- 2,000 a year, for a small air gripper whose head is turned to face the work and then clamped. This piece is the top of the turning head and carries the nozzle.
- Datum: its upper end, where it meets the fixed stem.
- From above comes the stem's spigot, 5.15 mm in diameter and 3.8 long, with an O-ring 2.2 mm below the datum in a groove with a 3.6 mm floor.
- A split clamp surrounds the top 3.5 mm: 8 mm bore for the first 1.6 mm, then 6.8 mm. The head must hang on while the clamp is slack.
- From below comes an M5 x 0.8 stud, 6.5 mm long, with an O-ring in its 3.6 mm relief, 1.5 long. It is tightened to 1 N m, and this piece must be held meanwhile.
- The stud's shoulder may lie up to 12 mm below the datum.
- Both O-rings are 3.5 x 1. Air -85 to +100 kPa, up to 110 °C.

Spigot and stud meet inside this piece and set its length: 3.8 + 6.5 = 10.3 mm. I make it 10.8, which leaves half a millimetre between them.

It is brass hexagon bar, 8 mm across flats, turned and bored from both ends and nickel plated. The lower 7.2 mm stays hexagonal, so a spanner can hold it against the 1 N m.

The top is a 6.8 mm neck with a 7.8 mm rim, 1.5 mm long. The clamp closes on the neck, and the rim hangs in its wider recess while the screws are slack. Round the 5.2 mm socket the neck's wall is 0.8 mm.

Both mouths are bored to 5.2 mm with a 30 degree lead-in. Against the 3.6 mm groove floors that squeezes each 1 mm cord to 0.8. The upper socket is 4.1 mm deep, so the spigot never bottoms and the end faces meet. The M5 thread runs between the two bores.

The part in build123d (millimetres):

```python
"""Swivel sleeve: z = 0 is its lower end, on the stud's shoulder. The brief's datum, the upper end, is at z = 10.8."""

from math import cos, radians, tan
from build123d import *

m5 = 5
mouth_d, mouth_depth = 5.2, 1.5  # squeezes the O-ring by a fifth
seal_lead = 0.4
edge_break = 0.2
small_hex, small_hex_d, hex_bevel = 8, 9, 30  # across flats, and over the turned corners
sleeve_hex_height = 7.2
neck_d, neck_length = 6.8, 3.6
rim_d, rim_length = 7.8, 1.5
socket_depth = 4.1
sleeve_length = sleeve_hex_height + neck_length


def turned(outline):
    """A solid about Z from (diameter, z) corners, closed along the axis."""
    points = [(d / 2, z) for d, z in outline]
    ends = [(0, z) for r, z in (points[-1], points[0]) if r]
    with BuildPart() as solid:
        with BuildSketch(Plane.XZ):
            with BuildLine():
                Polyline(*points, *ends, close=True)
            make_face()
        revolve(axis=Axis.Z)
    return solid.part


def hex_corner(flats, bevel=hex_bevel, corner_d=None):
    """A hexagon's end: the diameter of its flat face, that over its corners, and the bevel's depth there."""
    face_d, corner_d = flats - edge_break, corner_d or flats / cos(radians(30)) + edge_break
    return face_d, corner_d, (corner_d - face_d) / 2 * tan(radians(bevel))


def hexagon(flats, z, height, corner_d=None, bevel=hex_bevel):
    """Hexagon bar from z upward, with its corners bevelled at both ends and, given a diameter, turned down to it."""
    face_d, corner_d, drop = hex_corner(flats, bevel, corner_d)
    with BuildPart() as bar:
        with BuildSketch(Plane.XY.offset(z)):
            RegularPolygon(flats / 2, 6, major_radius=False)
        extrude(amount=height)
        add(turned([(face_d, z), (corner_d, z + drop), (corner_d, z + height - drop), (face_d, z + height)]), mode=Mode.INTERSECT)
    return bar.part


def mouth_outline(d, depth, face=0, way=1):
    """A bored seat with its lead-in, from a face inward."""
    return [(d + 2 * seal_lead * tan(radians(30)), face), (d, face + way * seal_lead), (d, face + way * depth)]


def neck_outline(end=0, way=1):
    """A neck for the clamp, from the end of its rim to the hexagon."""
    steps = [(rim_d - 2 * edge_break, 0), (rim_d, edge_break), (rim_d, rim_length), (neck_d, rim_length), (neck_d, neck_length)]
    return [(d, end + way * length) for d, length in steps]


with BuildPart() as sleeve:
    add(hexagon(small_hex, 0, sleeve_hex_height, small_hex_d))
    add(turned(neck_outline(sleeve_length, -1)))
    Hole(m5 / 2)
    add(turned(mouth_outline(mouth_d, mouth_depth)), mode=Mode.SUBTRACT)
    add(turned(mouth_outline(mouth_d, socket_depth, sleeve_length, -1)), mode=Mode.SUBTRACT)

result = sleeve.part
```
